Under each of a crop drone's four motors, a guard keeps plants, knocks and splashes off the motor's mounting block and windings; the yearly need is 80,000. From the point where the motor's axis crosses the 45 mm arm tube, the block (53.4 x 72.4 mm, long side across the tube) ends 27 mm below and has two screw pilots 31 mm to either side, the heads of its four M6 screws (20 mm along the tube and 29.5 mm across it from the axis) reach 34.6 mm below, the tube comes in from one side and ends 28 mm past the axis, three 5 mm leads enter above and beside it, and a spinning bell of 118 mm diameter starts 42 mm above. On the two rear motors a 0.4 kg sprayer hangs from the same two screws, its lead passing down on the axis and its 10 mm hose 37 mm outward.

This part gets hit, so I take unfilled PA6, which gives where a glass-filled grade would crack, and mould it as an open bowl with 2.4 mm walls.

The bowl widens from 44 mm radius at the floor, 38 mm below the tube's axis, to 64 mm at the rim. The rim stops 1 mm below the spinning bell; its outer edge lies 5 mm outside the bell, its inner edge only 2.6 mm. The tip and both flanks are flattened. The side toward the arm is open round the tube and wider above it, where the three leads come in.

Two hollow posts rise from the floor to the mounting block. The screws clamp through them, so a sprayer's weight goes straight into the block and does not bend the floor.

Two floor holes, 18 mm on the axis and 14 mm further out, pass the sprayer's lead and hose. On the front motors they drain water, so one moulding serves all four.

The part in CadQuery (millimetres):

```python
"""Motor guard."""

from math import cos, radians, sin, tan
import cadquery as cq

DRAFT = 1.0
FINE_DRAFT = 0.6                      # on faces that guide or seat
TUBE_D = 45
SEAT_TOP = 27
GUARD_SCREW_Y = 31
GUARD_PROFILE = [(44, -38), (55, -24), (63, 2), (64, 41)]
GUARD_WALL = 2.4
Z = cq.Vector(0, 0, 1)


def outline(corners):
    """A sketch through corners (x, y), or (x, y, radius) where they are rounded."""
    points = [c[:2] for c in corners]
    sketch = cq.Sketch().polygon([*points, points[0]])
    for c in corners:
        if len(c) == 3:
            corner = cq.selectors.NearestToPointSelector((c[0], c[1], 0))
            sketch = sketch.vertices(corner).fillet(c[2]).reset()
    return sketch


def both_sides(corners):
    return [*corners, *((-c[0], *c[1:]) for c in reversed(corners))]


def turn(profile):
    """Revolves a profile of (radius, height) corners about z."""
    return cq.Workplane("XZ").placeSketch(outline(profile)).revolve(360, (0, 0, 0), (0, 1, 0))


def peg(at, along, d, length, draft):
    return cq.Solid.makeCone(d / 2, d / 2 - length * tan(radians(draft)), length, cq.Vector(*at), along)


def guard_form(inset=0):
    top = [(r - inset, z + inset * (k == 0)) for k, (r, z) in enumerate(GUARD_PROFILE)]
    form = turn([(0, top[0][1]), (*top[0], 8 - inset), (*top[1], 30), (*top[2], 60), top[3], (0, top[3][1])])
    for angle in (0, 90, 270):  # flats on the tip and the flanks
        out = cq.Vector(cos(radians(angle)), sin(radians(angle)), -0.22).normalized()
        flat = cq.Plane(origin=out * (58.5 - inset), normal=out)
        form = form.cut(cq.Workplane(flat).rect(300, 300).extrude(100))
    return form


def guard_gap():
    """Where tube and phase leads come in."""
    gap = both_sides([(TUBE_D / 2 + 1, -TUBE_D / 2 - 1, TUBE_D / 2), (TUBE_D / 2 + 1.5, 1), (38, 2, 3), (39, 20, 3), (42, 50)])
    return cq.Workplane("YZ", origin=(-70, 0, 0)).placeSketch(outline(gap)).extrude(34)


GUARD_HOSE_X = 37

floor = GUARD_PROFILE[0][1]
guard = guard_form().cut(guard_form(GUARD_WALL)).cut(guard_gap())
for j in (1, -1):
    guard = guard.union(peg((0, j * GUARD_SCREW_Y, -SEAT_TOP), -Z, 9, -SEAT_TOP - floor - 1, -DRAFT))
    guard = guard.cut(peg((0, j * GUARD_SCREW_Y, floor), Z, 4.6, 12, -FINE_DRAFT))
# for the atomizer's lead and hose; drains in front
guard = guard.cut(peg((0, 0, floor), Z, 18, 4, -DRAFT)).cut(peg((GUARD_HOSE_X, 0, floor), Z, 14, 9, -DRAFT))

result = guard
```
